This upright is the rear corner of a guard rail that protects the engine and battery box of a mower. A 30 mm square arm meets its front face from ahead. Taking the point where the arm's axis crosses the upright's centre line as datum, the rail's corner is 171 mm higher and 19 mm further back. From that corner a 30 mm square rail runs forward, rising at 21 degrees. The battery box's side is 20 mm inboard of the centre line. The upright must stand a push of 2,000 N from behind, 75 mm above the datum. It is exposed to rain and mud, and 600 are needed every year.

Arm and rail are both 30 mm square, so the post is the same size of tube, with 2 mm walls. It leaves 5 mm to the battery box. Even if the rail at the top gave no help, the push would cause 2,000 N x 0.075 m = 150 N m at the arm, or about 80 MPa. That suits S235.

The two given points set its lean at 6.3 degrees. At the top it turns 75 degrees into the rail, so its end is mitred at about 38 degrees. Each tube takes half the corner and the cut faces match.

The foot is sawn square and reaches 27 mm below the arm's axis. At the front face that is 10 mm past the arm's underside, which leaves room for a weld there. The foot stays open, so it vents and drains the tube. The length on the centre line is 199 mm.

The model, in OpenSCAD:

```openscad
// Rear post, lying along x: the foot is at x = 0, the datum on the arm's axis at x = 27, and z points to the rear.

$fn = 96;

TUBE = 30;  // square tube of rails and posts
TUBE_WALL = 2;
TUBE_CORNER = 1.5;  // a tube's corner radius is so many walls
RAIL = [[-480, 370, 229], [-502, 370, 427], [-292, 370, 507]];  // centre line: foot, top of the post, end of the next length

// Direction of length k of the guard rail, as an angle in the mower's xz plane.
function rail_angle(k) =
    let (way = RAIL[k + 1] - RAIL[k])
    atan2(way[2], way[0]);

module rounded_square(size, r) {
    offset(r = r)
        square(size - 2 * r, center = true);
}

// Square tube along x from 0, cut square at the start and at the given angle about y at the end.
module tube(length, mitre, width = TUBE, wall = TUBE_WALL) {
    difference() {
        rotate([90, 0, 90])
            linear_extrude(height = length + width)
                difference() {
                    rounded_square(width, TUBE_CORNER * wall);
                    rounded_square(width - 2 * wall, (TUBE_CORNER - 1) * wall);
                }
        translate([length, 0, 0])
            rotate([0, mitre, 0])
                translate([0, -width, -2 * width])
                    cube([2 * width, 2 * width, 4 * width]);
    }
}

// each mitre halves its corner
tube(length = norm(RAIL[1] - RAIL[0]), mitre = (rail_angle(0) - rail_angle(1)) / 2);
```
